- One gloved finger turns a small drain tap by this handle, with no more than 8 N.
- The tap's plug needs 0.17 N·m to start it turning when greased. Left dry, it may need up to 0.3 N·m, and the handle must survive that.
- Datum: the plug's axis. The handle stands square to it, in a blind hole 5 mm across that starts 5 mm from the axis and is 7.5 mm deep. Round the hole's mouth is a flat-bottomed recess, 6.2 mm across.
- When the tap is open the handle hangs down. A rubber stopper lies 34 mm below the axis, and the handle must not touch it.
- It must not work loose or turn in its hole, and it stays in place for cleaning.
- Surroundings: splashed water, ethanol wipes, repeated steam at 121 °C.
- Quantity: 2,000 a year.

Reach decides the finger force, and the stopper limits the reach. The handle ends 32 mm from the plug's axis, 2 mm short of the stopper. A finger pressing at 28 mm then needs 170 / 28 = 6.1 N to start the plug, about three quarters of what is allowed.

It is a plain round rod, turned from 316 bar, which bears the steam and ethanol. The grip is 6 mm across and 27 mm long.

The peg is knurled to 5.06 mm and pressed into the 5 mm hole, so there is no glue or thread to loosen in steam.  At 6 mm long it stops 1.5 mm short of the hole's bottom, so the grip's shoulder always lands first and sets the reach.

A dry tap is the worst load: 300 / 28 = 10.7 N. On the 23 mm from finger to shoulder, that bends the 5 mm peg to about 20 MPa, which is low for this steel.

CAD program (CadQuery, mm):

```python
"""Tap handle. z = 0 is the grip's shoulder, 5 mm from the plug's axis; the grip points up, away from the plug, and the peg down."""

import cadquery as cq

EDGE = 0.3
HANDLE_D = 6
HANDLE_REACH = 32
PEG_D = 5
PEG_PRESS = 0.06
PEG_H = 6
HANDLE_SEAT = 5


def turned(*corners):
    """A body of revolution about z, through corners (radius, z)."""
    return cq.Workplane("XZ").polyline(corners).close().revolve(360, (0, 0, 0), (0, 1, 0))


def handle_outside():
    r, peg, end = HANDLE_D / 2, (PEG_D + PEG_PRESS) / 2, HANDLE_REACH - HANDLE_SEAT
    return [(peg - EDGE, -PEG_H), (peg, 0.8 - PEG_H), (peg, 0), (r, 0), (r, end - EDGE), (r - EDGE, end)]


result = turned((0, -PEG_H), *handle_outside(), (0, HANDLE_REACH - HANDLE_SEAT))
```
